We need a threaded connection for the cooling channels on a vacuum pump, 360 a year.

It stands on the outer face of a steel channel 22 high, with 2 mm corner radii and a 1.5 mm wall. The channel has a hole of 14 in the middle of that face. The face is curved along the channel: to a 335 radius at four of the six places, and to 92.5 at the other two.

Into the outer end goes a bought hose elbow with a G1/4 parallel thread 8 long and a 9 mm bore. It seals with a ring under its 17 mm hexagon, so it needs a flat, square face there.

Inhibited water passes at 450 L/h. The loop reaches 3 bar; take 4. Elbows are tightened by spanner and changed in service, so the thread must stay sound.

The elbow seals on a face, not in its thread, so that face has to be square to the thread. Turning makes both in one clamping. I use S235 because it welds to the steel channel.

The body is 20 across and 15 long. On the 22 mm channel that leaves 1 mm above and below for the weld, and the outer face is still 19 across inside its chamfer, enough for the sealing ring. The wall outside the thread is 3.4 mm. Pressure asks little of it: 0.4 MPa × 136 mm² = 54 N on the thread.

A spigot 13.9 across and 1.5 long drops into the channel's hole. It centres the boss on either curve while it is tacked, and doesn't stand into the water.

The G1/4 thread is 11 deep, so the elbow's 8 mm can't bottom before the ring is squeezed. It stops 4 mm short of the welded end, away from the worst heat.

The part in CadQuery (millimetres):

```python
"""Water boss."""

import cadquery as cq

CHANNEL_T = 1.5
G14 = 13.157
G14_CORE = 11.8
G14_DEEP = 11
BOSS_D, BOSS_L, SPIGOT_D = 20, 15, 14

result = (
    cq.Workplane("XY")
    .circle(BOSS_D / 2)
    .extrude(BOSS_L)
    .faces(">Z")
    .edges()
    .chamfer(0.5)
    .union(cq.Workplane("XY").circle((SPIGOT_D - 0.1) / 2).extrude(-CHANNEL_T))
    .cut(cq.Workplane("XY", origin=(0, 0, -CHANNEL_T)).circle(G14_CORE / 2).extrude(CHANNEL_T + BOSS_L))
    .cut(cq.Workplane("XY", origin=(0, 0, BOSS_L - G14_DEEP)).circle(G14 / 2).extrude(G14_DEEP))
)
```
